- Where the lead leaves a waterproof servo, this piece shuts a rubber seal into the metal case and guides the wires out.
- Datum: the case's end face; depths run inward.
- Case: round seat 8.0 mm across and 3.5 mm deep, with a 0.3 mm chamfer at its mouth.
- Seal: a disc 1.8 mm thick at the seat's bottom, to be held squeezed to 1.5 mm. From it an oblong sleeve, 6.4 × 3.2 mm, reaches out to the end face.
- Lead: three cores of 1.5 mm, side by side. Inside the piece they spread, to pass the seal through three holes 2.0 mm apart.
- It may stand about 1.5 mm out of the end face.
- It must stay put when the lead is tugged, and not chafe the insulation. Mud, water and sun.
- 5,000 a year.

To squeeze the seal to 1.5 mm in a 3.5 mm seat, a shank must reach 2.0 mm deep and stay there. I press it in: its knurl measures 8.03 mm, 0.03 mm over the seat, and bites without screws or glue. A 0.2 mm chamfer starts it.

The 6.4 mm bore takes the seal's sleeve and leaves a wall of 0.8 mm, whose end presses the rubber near its rim. A flange 9.1 mm across and 1.0 mm thick sets the depth and covers the seat's 8.6 mm chamfered mouth.

The cores leave through an oblong slot, 4.8 × 1.8 mm, which is their own outline plus 0.3 mm. It keeps them flat, where a round hole would need to be far wider. Both its edges are rounded to 0.3 mm, which leaves 0.4 mm of straight wall between them. At the outer edge a break of 0.1 mm would take off the burr, but is too little to spare insulation that bends over it. Against the inner edge a tug pulls the outer cores: at the seal they reach 2.75 mm from the middle, and the slot ends at 2.4 mm, so a sharp edge there would chafe them.

The piece is turned from 6061-T6 bar and slotted on a mill, which also rounds the slot's edges, the inner one through the bore. Then it is anodised against the weather.

The part in build123d (millimetres):

```python
"""Gland. The flange stands on z = 0; the knurled shank is pressed into the middle case, and shuts the cable seal in."""

from build123d import *

LEAD_IN = 0.2
GLAND_D = 9.1
GLAND_T = 1.0
GLAND_CHAMFER = 0.3
WIRE_D = 1.5
SLOT_L, SLOT_W = 3 * WIRE_D + 0.3, WIRE_D + 0.3
SLOT_EDGE_R = 0.3  # spares the insulation
GLAND_SEAT = 8.0
GLAND_PRESS = 0.03
GLAND_SHANK = 2.0
GLAND_BORE = 6.4


def section(points):
    """Half of a round piece, from (radius, z) corners."""
    with BuildSketch(Plane.XZ) as shape:
        with BuildLine():
            Polyline(*points, close=True)
        make_face()
    return shape.sketch


r, shank = GLAND_D / 2, (GLAND_SEAT + GLAND_PRESS) / 2
with BuildPart() as gland:
    revolve(section([(0, 0), (GLAND_BORE / 2, 0), (GLAND_BORE / 2, -GLAND_SHANK), (shank - LEAD_IN, -GLAND_SHANK), (shank, LEAD_IN - GLAND_SHANK),
                     (shank, 0), (r, 0), (r, GLAND_T - GLAND_CHAMFER), (r - GLAND_CHAMFER, GLAND_T), (0, GLAND_T)]), Axis.Z)
    with BuildSketch():
        SlotOverall(SLOT_L, SLOT_W)
    extrude(amount=GLAND_T, mode=Mode.SUBTRACT)
    # The slot opens in the two largest flat faces: the flange's front and the bore's floor
    slot_faces = gland.faces().filter_by(Axis.Z).sort_by(SortBy.AREA)[-2:]
    fillet([e for face in slot_faces for e in face.inner_wires()[0].edges()], SLOT_EDGE_R)

result = gland.part
```
